- Tilts a small camera 50° up and down inside a clear dome, in dry air. Datum: the tilt axis, with x along it from the dome's centre.
- Camera: a 19 mm cube of 14 g, centred on the datum, lens forward. Its back has M2 threads at (x, height) = (-4.5, -5.5) and (4.5, 5.5), and a lead of 2 mm in the middle.
- Pivot side: a fixed bush whose flange ends at x = -17.5. A shoulder screw, 4 mm with an M3 thread 7 long, runs in it.
- Drive side: a servo horn, its face at x = 14.5, with M2 × 6 screws 6.5 mm to either side of the axis. The horn is 1.5 mm thick there.
- The dome's inner radius is 48 mm.
- Torque at stall: 0.18 N m. 30 a year.

A U round the back and sides of the camera leaves the lens free and puts the camera's middle on the axis, so the servo hardly has to lift anything. At 30 a year it is milled from acetal plate, which is light and takes small threads well enough for this load.

The screws set the cheeks. On the pivot side 7 mm holds the whole M3 thread of the shoulder screw, and the face at x = -17 leaves 0.5 mm of side play at the bush. On the drive side 4.5 mm is what an M2 × 6 screw has left after the horn.

Inside, the U is 20 mm wide for the 19 mm camera. Round reliefs in its corners clear the camera's square edges, which a milling cutter could not. The 4 mm back has two M2 clearance holes and a 5 mm hole for the lead.

The farthest corner is 24 mm from the dome's centre, so it swings freely.

CAD program (CadQuery, mm):

```python
"""Camera cradle. x is the tilt axis; the camera looks along -y."""

import cadquery as cq

CAMERA, CRADLE_X, CRADLE_BACK, HORN_HOLE = 19, (-17, 14.5), 4, 6.5
CLEAR = {2: 2.4, 3: 3.4, 4: 4.5, 5: 5.5, 6: 6.6, 8: 9}

CAMERA_SCREWS = [(-4.5, -5.5), (4.5, 5.5)]

back, gap = CAMERA / 2, CAMERA / 2 + 0.5
cradle = (
    cq.Workplane("XY", origin=(0, 0, -gap))
    .polyline([(CRADLE_X[0], -12), (-gap, -12), (-gap, back), (gap, back), (gap, -12), (CRADLE_X[1], -12), (CRADLE_X[1], back + CRADLE_BACK), (CRADLE_X[0], back + CRADLE_BACK)])
    .close()
    .extrude(2 * gap)
    .edges("|Z")
    .edges("<Y or >Y")
    .fillet(1)
)

# reliefs for the camera's corners
reliefs = (
    cq.Workplane("XY", origin=(0, 0, -gap))
    .pushPoints([(-gap + 1.7, back - 1.7), (gap - 1.7, back - 1.7)])
    .circle(2.6)
    .extrude(2 * gap)
)

rear = cq.Workplane("XZ", origin=(0, back + CRADLE_BACK, 0))
lead = rear.circle(5 / 2).extrude(CRADLE_BACK)  # way of the camera's lead
screws = rear.pushPoints(CAMERA_SCREWS).circle(CLEAR[2] / 2).extrude(CRADLE_BACK)

pivot = cq.Workplane("YZ", origin=(CRADLE_X[0], 0, 0)).circle(3 / 2).extrude(-CRADLE_X[0] - gap)
horn = (
    cq.Workplane("YZ", origin=(gap, 0, 0))
    .pushPoints([(-HORN_HOLE, 0), (HORN_HOLE, 0)])
    .circle(2 / 2)
    .extrude(CRADLE_X[1] - gap)
)

result = cradle.cut(reliefs).cut(lead).cut(screws).cut(pivot).cut(horn)
```
